Charging current of 20 A has to pass from a cable's ring terminal, below a plastic block, to a copper pad on top of it. The block's floor is 21 mm thick there, with an 11.5 mm hole, and an M6 screw comes up through terminal, hole and pad and draws them together; this piece fills the hole round the screw and carries the current. The plastic yields slowly under lasting pressure, yet the joint must stay tight for years without attention. Below the block there is ample room, and with four in each vehicle, two of which carry the current, 2,400 are needed a year.

If the screw squeezed the plastic, the joint would slacken as the plastic gave way, and a loose joint at 20 A gets hot. So the sleeve is 21.15 mm long above its flange, 0.15 more than the floor: the screw then clamps terminal, sleeve and pad, metal on metal, and the plastic is only held captive.

The body is 11 mm across, an easy fit in the 11.5 mm hole, with a 6.6 mm bore for the screw. That leaves 61 mm² of brass, or 0.33 A/mm², which won't warm noticeably. A flange, 15.9 mm across and 5 thick, gives the ring terminal a broad seat and can't be pulled into the hole.

C360 turns quickly, so I drill and part it from bar of the flange's own diameter. A small chamfer leads it into the block.

The model, in CadQuery:

```python
"""Contact sleeve. Leads the charging current through the block. It is longer than the block's milled floor is thick, so the screw clamps only metal.
Drawn upside down: the flange, which lies under the block, is at the top here, and z = 0 is its face toward the block"""

import cadquery as cq

CLEAR = {3: 3.4, 4: 4.5, 5: 5.5, 6: 6.6, 8: 9, 12: 13.5}
CHARGE_HEIGHT = 27
CONTACT_SINK = 6
SLEEVE_D, SLEEVE_FLANGE, SLEEVE_PROUD = 11, 5, 0.15

sleeve = (
    cq.Workplane("XY")
    .circle(15.875 / 2)
    .extrude(SLEEVE_FLANGE)
    .faces("<Z")
    .workplane()
    .circle(SLEEVE_D / 2)
    .extrude(CHARGE_HEIGHT - CONTACT_SINK + SLEEVE_PROUD)
    .faces("<Z")
    .edges()
    .chamfer(0.4)
    .faces("<Z")
    .workplane()
    .hole(CLEAR[6])
)

result = sleeve
```
